The shoulder of a paint-spraying robot turns on the base and carries the arm's swing drive. 200 a year.

Datum: where the vertical J1 axis crosses the horizontal J2 axis; x forward, y across, z up.
- J1 drive, below: flat face at z −225, six M8 on a 260 mm circle, two 8 mm dowels on it at ±60° from x. Its motor, 80 mm square, rises to z −75, 90 mm behind J1.
- J2 drive, at the side: face at y −202, 302 mm pilot, eight M8 on a 324 mm circle, 8 mm dowels fore and aft on it. Its motor, 100 mm square, reaches y +47, 90 mm above J2.
- Cables pass from one axis to the other inside.
- Torque about J2: 2.1 kN m from the drive, about 4.2 kN m in an end-stop blow. About J1: some 2 kN m in a blow.
- Both motors' plugs must be reachable by hand.
- The folded robot, about 163 kg, is lifted here.
- Solvent, wash water, slight inner overpressure.

The part is a closed box with two large machined faces at right angles, and cables and motors inside. At 200 a year a cored sand casting in A356 gives that in one piece. It parts through both axes, so the walls lean 1.2° from there.

Walls are 7 mm. The J2 flange is 14 mm thick, because it takes the stop blow and must feed its screw bosses as the metal freezes. At the middle of its top and bottom the leaning inner wall leaves 12 mm, and 13 mm at the screws nearest to there. The floor on J1 is 10 mm. Four ribs, 10 mm thick and 40 mm high with the floor, run from its screw bosses to the front and back walls, so that tilt from the arm reaches the walls and doesn't bend the floor alone.

The bottom opening is a 190 mm circle joined to a square for the motor. A 230 × 250 mm opening at the back lets a hand reach the plugs; its rim is milled for a gasketed lid. Two M12 taps in bosses under the roof take lifting eyes.

The model, in CadQuery:

```python
"""Shoulder."""

import math
import cadquery as cq

J2_HEIGHT = 660
WALL, DRAFT, LEAD = 6, 1.2, 0.5  # thickness of the rim round the back opening; draft; lead-in chamfer
SLOPE = math.tan(math.radians(DRAFT))
SLIP, RUN = 0.03, 0.1  # play of a dowel in its slot; how near the J2 boss's outline an edge must lie to be rounded
PITCH = {3: 0.5, 4: 0.7, 5: 0.8, 6: 1, 8: 1.25, 10: 1.5, 12: 1.75, 14: 1.5, 16: 1.5, 20: 1.5}  # M14 to M20 are the fine threads of ports and bulkhead sockets
TAP_DRILL = {3: 2.5, 4: 3.3, 5: 4.2, 6: 5, 8: 6.8, 10: 8.5, 12: 10.2, 14: 12.5, 16: 14.5, 20: 18.5}
DOWEL_D = 8
DOWEL_FLOAT = 0.5  # how far a dowel may lie off the middle of its slot, each way
CENTRE = ((0, 0),)


def polar(r, angle):
    return r * math.cos(math.radians(angle)), r * math.sin(math.radians(angle))


def circle_of(d, count, first=0):
    return tuple(polar(d / 2, first + k * 360 / count) for k in range(count))


def corners(x, y, at=(0, 0)):
    return tuple((at[0] + a * x, at[1] + b * y) for a, b in ((1, 1), (-1, 1), (-1, -1), (1, -1)))


FLAT = cq.Plane.XY()
SOCKET_HEIGHT = 7
MODULE = 1.5
PINION_TEETH = 20
HOUSING_HEIGHT = 75


class Drive:
    """A hollow cycloidal reducer, with the hub and the motor that drive it."""

    def __init__(self, teeth, square, mount):
        self.offset = MODULE * (teeth + PINION_TEETH) / 2
        self.square = square  # of the motor
        self.mount = mount  # screws of the gear housing: size, count, circle

    def mount_spots(self):
        return circle_of(self.mount[2], self.mount[1], 180 / self.mount[1])

    def dowel_spots(self):
        return tuple(polar(self.mount[2] / 2, way * 720 / self.mount[1]) for way in (1, -1))


J1 = Drive(100, 80, (8, 6, 260))
J2 = Drive(100, 100, (8, 8, 324))
J1_SEAT_Z = 360
J2_SEAT_Y = -218
J1_IN_SHOULDER = cq.Plane((0, 0, J1_SEAT_Z - J2_HEIGHT), (-1, 0, 0), (0, 0, 1))
J2_FRAME = cq.Plane((0, J2_SEAT_Y, 0), (0, 0, 1), (0, 1, 0))  # in the shoulder and in the lower arm
J2_FLANGE = 16
J2_PILOT_D = 302
MOUNT_BOSS = 22
MOTOR_ROOM = 3
SHOULDER_X, SHOULDER_NEAR, SHOULDER_FAR, SHOULDER_TOP, SHOULDER_BOTTOM, SHOULDER_EDGE = 208, -197, 219, 204, -221, 10
ROOF_HALF, ROOF_FRONT, ROOF_BACK, FAR_SIDE_Z, SOLE_HALF = 120, 180, 195, (-124, 36), 114
FACET_TOP, FACET_BOTTOM, EAVES_Z = (100, -95, 68), (140, -80, -62), 190  # corner facets: x on the side, y on the front, z on the edge
SHOULDER_BOSS_D = 372
SHOULDER_PAD_D = 300
SHOULDER_HOLE_D = 190
SHOULDER_WALL = 7
SHOULDER_BLEND = 8
SHOULDER_RING = 14  # the flange that takes J2: thick enough to feed its screw bosses as the casting freezes
SOLE_PLATE, SOLE_RIB = 10, (10, 40)  # the floor on J1; thickness and height of the ribs from its screws to the front and back walls
HATCH, HATCH_RIM, HATCH_CORNER, HATCH_Z = (230, 250), 18, 50, -22  # service opening at the back
HATCH_FRAME = cq.Plane((-SHOULDER_X - 3, 0, HATCH_Z), (0, -1, 0), (-1, 0, 0))
HATCH_SPOTS = (*corners(HATCH[0] / 2 + 9, 62), *corners(58, HATCH[1] / 2 + 9))
EYE_Z, EYE_SPOTS, EYE_SEAT, EYE_BOSS = SHOULDER_TOP - 6, ((-100, 90), (-100, -90)), 32, (28, 32)  # for two M12 eye bolts that lift the folded arm


def rounded(width, height, radius, at=(0, 0)):
    return cq.Sketch().push([at]).rect(width, height).reset().vertices().fillet(radius)


def slab(frame, outline, z0, z1, draft=0):
    """Extrudes an outline from z0 to z1 of a frame; with draft it narrows toward z1."""
    return cq.Workplane(frame).workplane(offset=z0).placeSketch(outline).extrude(z1 - z0, taper=draft)


def rod(frame, d, z0, z1, spots=CENTRE):
    """Round bosses or holes from z0 to z1 of a frame."""
    return cq.Workplane(frame).workplane(offset=z0).pushPoints(spots).circle(d / 2).extrude(z1 - z0)


def tapped(frame, spots, d, z, depth):
    """Threaded holes from height z of a frame; the drill goes past the thread."""
    drilled = depth + math.copysign(3 * PITCH[d], depth)
    return rod(frame, d, z, z + depth, spots).union(rod(frame, TAP_DRILL[d], z, z + drilled, spots))


def dowel_seats(frame, pair, d, z, depth):
    """A reamed hole and a slot, for the two dowels of a gear housing."""
    first, second = pair
    hole = rod(frame, d, z, z + depth, [first]).union(rod(frame, d - 0.2, z, z + depth + 0.6, [first]))
    # The slot points at the first dowel, so it holds the angle and leaves their distance free
    angle = math.degrees(math.atan2(second[1] - first[1], second[0] - first[0]))
    width = d + SLIP
    slot = (
        cq.Workplane(frame)
        .workplane(offset=z - 1)
        .center(*second)
        .slot2D(width + 2 * DOWEL_FLOAT, width, angle)
        .extrude(depth + 1)
    )
    return hole.union(slot)


def facet(a, b, c):
    """The plane through three corners, looking away from the origin."""
    a, b, c = cq.Vector(a), cq.Vector(b), cq.Vector(c)
    normal = (b - a).cross(c - a)
    return cq.Plane(a, normal=normal if normal.dot(a) > 0 else normal * -1)


def faceted(facets, edge, wall=0):
    """The block that the facets enclose, with rounded edges; with wall, the room inside it."""
    radius = max(edge - wall, 3)
    block = cq.Workplane().box(1500, 1500, 1500)
    for plane in facets:
        block = block.cut(cq.Workplane(plane).workplane(offset=-wall - radius).rect(6000, 6000).extrude(3000))
    shells = block.solids().shell(radius).shells().vals()
    return cq.Workplane(obj=cq.Solid.makeSolid(max(shells, key=lambda shell: shell.Area())))


def motor_opening(frame, drive, d, z0, z1):
    """The cored opening through which a main drive's motor, sockets and cables enter a casting."""
    size = drive.square + 2 * MOTOR_ROOM
    return (
        rod(frame, d, z0, z1)
        .union(slab(frame, rounded(size, size, drive.square / 10 + MOTOR_ROOM, (drive.offset, 0)), z0, z1))
        .union(slab(frame, rounded(30, size + 2 * SOCKET_HEIGHT, 6, (drive.offset, 0)), z0, z1))
    )


def shoulder_facets():
    near, far, top, bottom = SHOULDER_NEAR, SHOULDER_FAR, SHOULDER_TOP, SHOULDER_BOTTOM
    lean, facets = SHOULDER_X * SLOPE, []
    for x, roof in ((SHOULDER_X, ROOF_FRONT), (-SHOULDER_X, ROOF_BACK)):
        way = math.copysign(1, x)
        facets += [facet((x, 0, 0), (x, 1, 0), (x, 0, 1)),
                   facet((0, 0, top), (0, 1, top), (x, 0, roof if x < 0 else top - lean)),
                   facet((0, 0, bottom), (0, 1, bottom), (x, 0, bottom + lean)),
                   facet((0, near, 0), (0, near, 1), (x, near + lean, 0)),
                   facet((0, far, 0), (0, far, 1), (x, far - lean, 0)),
                   facet((0, ROOF_HALF, top), (0, far, FAR_SIDE_Z[1]), (x, far - 1.3 * lean, FAR_SIDE_Z[1])),
                   facet((0, SOLE_HALF, bottom), (0, far, FAR_SIDE_Z[0]), (x, far - 1.5 * lean, FAR_SIDE_Z[0])),
                   facet((0, -ROOF_HALF, top), (0, near, EAVES_Z), (x, -ROOF_HALF, roof)),
                   facet((way * FACET_TOP[0], near, EAVES_Z - 10), (x, FACET_TOP[1], ROOF_FRONT), (x, near, FACET_TOP[2])),
                   facet((way * FACET_BOTTOM[0], near, bottom), (x, FACET_BOTTOM[1], bottom), (x, near, FACET_BOTTOM[2]))]
    return [*facets, facet((45, 0, top - 1), (45, 1, top - 1), (SHOULDER_X, 0, ROOF_FRONT))]


def hatch_outline(rim=0):
    return rounded(HATCH[0] + 2 * rim, HATCH[1] + 2 * rim, HATCH_CORNER + rim)


def on_boss_foot(edge):
    middle = edge.positionAt(0.5)
    return (edge.geomType() in ("ELLIPSE", "BSPLINE")
            and abs(math.hypot(middle.x, middle.z) - SHOULDER_BOSS_D / 2) < RUN)


def shoulder_skin():
    return (
        faceted(shoulder_facets(), SHOULDER_EDGE)
        .union(rod(J2_FRAME, SHOULDER_BOSS_D, J2_FLANGE - 2 * SHOULDER_BLEND, J2_FLANGE + 30))
        .edges()
        .filter(on_boss_foot)
        .fillet(SHOULDER_BLEND)
        .cut(rod(J2_FRAME, 2 * SHOULDER_BOSS_D, J2_FLANGE - 30, J2_FLANGE))
        .union(rod(J1_IN_SHOULDER, SHOULDER_PAD_D, HOUSING_HEIGHT, HOUSING_HEIGHT + 45))
        .union(slab(HATCH_FRAME, hatch_outline(HATCH_RIM + 1), -6, 0, draft=3))
    )


def shoulder_room():
    side, sole = J2_FLANGE, HOUSING_HEIGHT
    room = (
        faceted(shoulder_facets(), SHOULDER_EDGE, SHOULDER_WALL)
        .union(rod(J2_FRAME, SHOULDER_BOSS_D - 3 * SHOULDER_WALL, side + SHOULDER_RING, side + 30))
        .union(slab(HATCH_FRAME, hatch_outline(HATCH_RIM - 3), -WALL, -20))
        .cut(rod(J2_FRAME, 18, side, side + 24, J2.mount_spots() + J2.dowel_spots()))
        .union(rod(J1_IN_SHOULDER, SHOULDER_PAD_D - 2 * SHOULDER_WALL, sole + SOLE_PLATE, sole + 55))
        .cut(rod(J1_IN_SHOULDER, 18, sole, sole + 25, J1.mount_spots()))
    )
    floor = J1_IN_SHOULDER.origin.z + sole
    crest = floor + SOLE_RIB[1]
    for x, y in (spot for spot in J1.mount_spots() if abs(spot[0]) > 1):
        wall = math.copysign(SHOULDER_X, x)
        toe = x - math.copysign(SOLE_RIB[1] - SOLE_PLATE, x)
        rib = (
            cq.Workplane("XZ", origin=(0, y, 0))
            .polyline([(toe, floor), (wall, floor), (wall, crest), (x, crest), (toe, floor + SOLE_PLATE)])
            .close()
            .extrude(SOLE_RIB[0] / 2, both=True)
        )
        room = room.cut(rib).cut(rod(FLAT, MOUNT_BOSS, floor, crest, [(x, y)]))
    return (
        room.cut(rod(FLAT, EYE_BOSS[0], SHOULDER_TOP, EYE_Z - EYE_BOSS[1], EYE_SPOTS))
        .union(rod(J2_FRAME, J2_PILOT_D - 6, side, side + 30))
        .union(motor_opening(J1_IN_SHOULDER, J1, SHOULDER_HOLE_D, sole, sole + 30))
        .union(slab(HATCH_FRAME, hatch_outline(), 0, -20))
    )


pilot_lead = cq.Solid.makeCone(
    J2_PILOT_D / 2 + LEAD, J2_PILOT_D / 2, LEAD, cq.Vector(0, J2_SEAT_Y + J2_FLANGE, 0), cq.Vector(0, 1, 0)
)

shoulder = (
    shoulder_skin()
    .cut(shoulder_room())
    # eye bolts
    .cut(rod(FLAT, EYE_SEAT, EYE_Z + 3, EYE_Z, EYE_SPOTS))
    .cut(tapped(FLAT, EYE_SPOTS, 12, EYE_Z, -22))
    # J1
    .cut(tapped(J1_IN_SHOULDER, J1.mount_spots(), 8, HOUSING_HEIGHT, 17))
    .cut(dowel_seats(J1_IN_SHOULDER, J1.dowel_spots(), DOWEL_D, HOUSING_HEIGHT, 12))
    # J2
    .cut(rod(J2_FRAME, J2_PILOT_D, J2_FLANGE, J2_FLANGE + 28))
    .cut(cq.Workplane(obj=pilot_lead))
    .cut(tapped(J2_FRAME, J2.mount_spots(), 8, J2_FLANGE, 16))
    .cut(dowel_seats(J2_FRAME, J2.dowel_spots(), DOWEL_D, J2_FLANGE, 12))
    # lid
    .cut(rod(HATCH_FRAME, 5, 0, -WALL, HATCH_SPOTS))
)

result = shoulder
```
